The top of a boat's sensor box, 408 × 300 mm with 20 mm corners, needs a watertight cover that also carries the aerials and a mast. From its centre, M12 studs, each with a seal of its own, stand at (−138, 0), (−75, 77), (76, −62), (76, 77) and (156, 0); a mast foot 76 mm across sits in the middle, with four M4 screws on a 66 mm circle and a 20 mm cable passage, and tips with 4.1 N m in a knock-down. The box's rim has an O-ring 10 mm inside the edge, and M4 threads 5 mm inside it, at x ±36 and ±108 along the long sides and y ±32 and ±96 along the short ones. It lives in sun and spray; 20 a year.

An O-ring in the rim wants a stiff, flat face above it, so the cover is a plain 4 mm plate, laser-cut from 5052 aluminium and powder-coated. It matches the box's outline and weighs about 1.3 kg.

The mast settles how the thickness is used. Its four screws go into threads in the plate itself, where 4 mm gives M4 nearly six turns. The tipping moment of 4.1 N m, over two screws 47 mm from the other pair, pulls each with 44 N. No nuts are needed under the mast, where the cable comes through a 20 mm hole. These threads and the cable's hole pass right through the plate inside the O-ring, so the foot is bonded down with sealant all round, the screws' heads are bedded in it too, and their threads are set with threadlocker.

Sixteen 4.5 mm holes take the rim screws. They lie outside the O-ring, so they need no seal of their own. Five 12.5 mm holes take the M12 studs, whose nuts sit underneath and draw the studs' seals down on the plate.

The part in CadQuery (millimetres):

```python
"""Lid."""

import cadquery as cq

DUCT_D = 20
CLEAR = {3: 3.4, 4: 4.5, 5: 5.5, 6: 6.6, 8: 9, 12: 12.5, 16: 16.5, 24: 24.5, 40: 40.5, 50: 50.5, 63: 63.5}
BOX = (408, 300, 68)
BOX_CORNER = 20
LID_T = 4
LID_SCREW_INSET = 5
LID_SCREWS = [(x, side * (BOX[1] / 2 - LID_SCREW_INSET)) for x in (-108, -36, 36, 108) for side in (-1, 1)] + [(end * (BOX[0] / 2 - LID_SCREW_INSET), y) for end in (-1, 1) for y in (-96, -32, 32, 96)]
MAST_SCREW_CIRCLE = 66
ON_LID = {"light": (-138, 0), "black stub": (-75, 77), "white stub": (76, -62), "fin": (76, 77), "puck": (156, 0)}


def plate(length, width, t, corner):
    """A flat plate with round corners."""
    return cq.Workplane("XY").box(length, width, t, centered=(True, True, False)).edges("|Z").fillet(corner)


result = (
    plate(*BOX[:2], LID_T, BOX_CORNER)
    .faces(">Z").workplane(origin=(0, 0, LID_T))
    .pushPoints(list(ON_LID.values())).hole(CLEAR[12])
    .faces(">Z").workplane(origin=(0, 0, LID_T))
    .hole(DUCT_D)
    .faces(">Z").workplane(origin=(0, 0, LID_T))
    .polarArray(MAST_SCREW_CIRCLE / 2, 45, 360, 4).hole(4)
    .faces(">Z").workplane(origin=(0, 0, LID_T))
    .pushPoints(LID_SCREWS).hole(CLEAR[4])
)
```
